Inside a transformer coil, a 400 V lead stands on the outside of the inner winding, close to the 10 kV winding around it. It needs extra insulation there.

Measure from the coil's axis and lower end.

- The lead is 60 mm wide and 10 mm thick, with 3 mm edge radii. Its back lies on the winding's last turn, 172 mm in radius, and is welded to it.
- It begins 17 mm up and starts to bend outward at 551 mm.
- The 10 kV discs stand from 24 to 490 mm up, and face the lead 196 mm out.
- Between them is a cylinder with its inner face 188 mm out. A 4 mm oil duct has to remain inside it.
- The coil's lower end rests on a flat ring. The upper ring, from 514 to 544 mm, has an opening that stays at least 8 mm clear of the lead.
- Tests between the windings: 28 kV at mains frequency and 75 kV impulse.
- Oil at up to 100 °C; the part carries no load.
- Make 600 a year.

The lead's back is welded to the winding, so only its face and two edges can be covered. That calls for an open channel. Pressboard takes up oil and insulates well in it. It is cut from 2 mm sheet, damped so that the tight bends don't crack, bent hot over a form and dried on it.

The lead's face is 182 mm out, so the cover's face comes to 184 mm and leaves exactly the 4 mm duct. From copper to disc there are 196 − 182 = 14 mm.

Inside, the channel is 60 mm wide with 3 mm bend radii, to sit close on the lead's rounded edges. Its legs reach back to 170 mm, 2 mm past the lead's back. The last turn curves away there, to √(172² − 32²) = 169 mm, and shorter legs would leave the lead's corners bare.

It is 551 mm long, from the lower ring to the start of the bend. That carries it 61 mm above the top disc, so a discharge has no short way along the surface to the bare lead.

CAD program (OpenSCAD, mm):

```openscad
// Lead cover. Pressboard channel over the finish lead's face and edges, from the lower ring to the bend, 61 above the top disc.

$fn = 96;
eps = 0.01;

BASE_H = 95;
FLOOR_T = 15;
FLOOR_Z = BASE_H + FLOOR_T;
WINDOW_H = 580;
PACKETS = [[240, 83], [220, 126], [200, 156], [175, 184], [140, 211], [100, 232]];  // sheet width, stack depth
YOKE_H = PACKETS[0][0];
FOOT_T = 20;
FOOT_PAD_T = 5;
LOW_YOKE_Z = FLOOR_Z + FOOT_T + FOOT_PAD_T + YOKE_H / 2;
LIMB_L = WINDOW_H + YOKE_H;
CORE_Z = LOW_YOKE_Z + LIMB_L / 2;
// discs in each half of an HV coil; the taps lie at the break between the halves
DISCS = 14;
DISC_H = 13.5;
DISC_GAP = 3;
TAP_BREAK = 10;
END_GAP = 24;
DISC_PITCH = DISC_H + DISC_GAP;
HALF_H = DISCS * DISC_PITCH - DISC_GAP;
COIL_H = 2 * (END_GAP + HALF_H) + TAP_BREAK;  // each coil is dried, pressed and packed to this height before it goes on its limb
COIL_Z = CORE_Z - COIL_H / 2;
LV_OUT = 172;
BAR_T = 10;
LEAD_W = 60;
LEAD_BEND_R = 12;
LEAD_EDGE_R = 3;
LEAD_COVER_T = 2;
NOSE_RISE = BAR_T + LEAD_COVER_T;
BAR_Z = 981;

half = LEAD_W / 2 + LEAD_COVER_T;
foot = LV_OUT - LEAD_COVER_T;
face = LV_OUT + NOSE_RISE;

// Rectangle from x0 to x1, w to each side of the x axis, with its two corners at x1 rounded to r.
module nose(x0, x1, w, r) {
    hull() {
        translate([x0, -w]) square([1, 2 * w]);
        for (y = [-1, 1])
            translate([x1 - r, y * (w - r)]) circle(r);
    }
}

linear_extrude(BAR_Z - BAR_T - LEAD_BEND_R - COIL_Z)
    difference() {
        nose(foot, face, half, LEAD_EDGE_R + LEAD_COVER_T);
        nose(foot - eps, face - LEAD_COVER_T, half - LEAD_COVER_T, LEAD_EDGE_R);
    }
```
